An aluminium electronics bottle lies across a submersible, held in round cradles in two upright steel plates. We need what keeps it in each cradle. The bottle is 280 mm across and wears 2 mm of rubber, so 284 mm in all; it may come up to 1 % small. The plate is 20 mm thick, and its edge lies 20 mm behind the bottle's axis. In that edge are M10 threads, 170 mm to each side of the axis. The bottle weighs about 60 kg in air. Count on double that when the boat is hoisted, shared between two cradles. Salt water throughout. Eight a year, and removable for service.

I make it as a band, 40 mm wide and 4 mm thick, cut by laser from 316 sheet and bent. Its inside radius is 142 mm, to suit bottle and rubber. The rubber keeps stainless off aluminium, which would corrode in salt water.

The feet matter most. They stand 6 mm off the plate, so the screws can draw the band tight. A bottle 1 % small needs under 4 mm of that at each foot.

Doubled, the bottle puts at most 590 N on one band, or 295 N on each leg. The weakest place is the bend at the foot, 28 mm from the screw: 295 x 28 / (40 x 4² / 6) = 77 MPa from the bottle alone, well under yield. The screws' own pull bends the same place. At 205 MPa a foot yields under 205 x (40 x 4² / 6) / 28 = 780 N, which leaves some 480 N for the screw's pull beside the bottle's 295 N. An M10 screw reaches that at about 1 Nm, so tighten it only until the band lies snug on the rubber, and hold it with thread locker. The feet are 42 mm long with 11 mm holes.

The part in CadQuery (millimetres):

```python
"""Bottle strap. The origin lies on the plate's edge, 20 mm behind the bottle's axis; y points forward, away from the plate, and z along the bottle."""

import cadquery as cq

TUBE_LINER = 2
STRAP_T = 4
STRAP_W = 40
STRAP_RISE = 20
STRAP_FOOT = 42
STRAP_SCREW = 28
STRAP_DRAW = 6
BOTTLE_D = 280
BOTTLE_SEAT_D = BOTTLE_D + 2 * TUBE_LINER
CLEARANCE = {3: 3.4, 4: 4.5, 5: 5.5, 6: 6.6, 8: 9, 10: 11, 12: 13.5, 16: 17.5, 20: 22}


d = BOTTLE_SEAT_D

radius, top = d / 2, d / 2 + STRAP_RISE
outer = radius + STRAP_T
end = radius + STRAP_FOOT
bend = 2 * STRAP_T
bend_x, bend_y = radius + bend, STRAP_DRAW + bend

strap = (
    cq.Workplane("XY")
    # inner side, against the bottle
    .moveTo(-end, STRAP_DRAW)
    .lineTo(-bend_x, STRAP_DRAW)
    .tangentArcPoint((-radius, bend_y), relative=False)
    .lineTo(-radius, STRAP_RISE)
    .threePointArc((0, top), (radius, STRAP_RISE))
    .lineTo(radius, bend_y)
    .tangentArcPoint((bend_x, STRAP_DRAW), relative=False)
    .lineTo(end, STRAP_DRAW)
    # outer side
    .lineTo(end, STRAP_DRAW + STRAP_T)
    .lineTo(bend_x, STRAP_DRAW + STRAP_T)
    .tangentArcPoint((outer, bend_y), relative=False)
    .lineTo(outer, STRAP_RISE)
    .threePointArc((0, top + STRAP_T), (-outer, STRAP_RISE))
    .lineTo(-outer, bend_y)
    .tangentArcPoint((-bend_x, STRAP_DRAW + STRAP_T), relative=False)
    .lineTo(-end, STRAP_DRAW + STRAP_T)
    .close()
    .extrude(STRAP_W / 2, both=True)
)

strap_screws = (
    cq.Workplane("XZ", origin=(0, STRAP_DRAW, 0))
    .pushPoints([(s * (radius + STRAP_SCREW), 0) for s in (1, -1)])
    .circle(CLEARANCE[10] / 2)
    .extrude(-STRAP_T)
)

result = strap.cut(strap_screws)
```
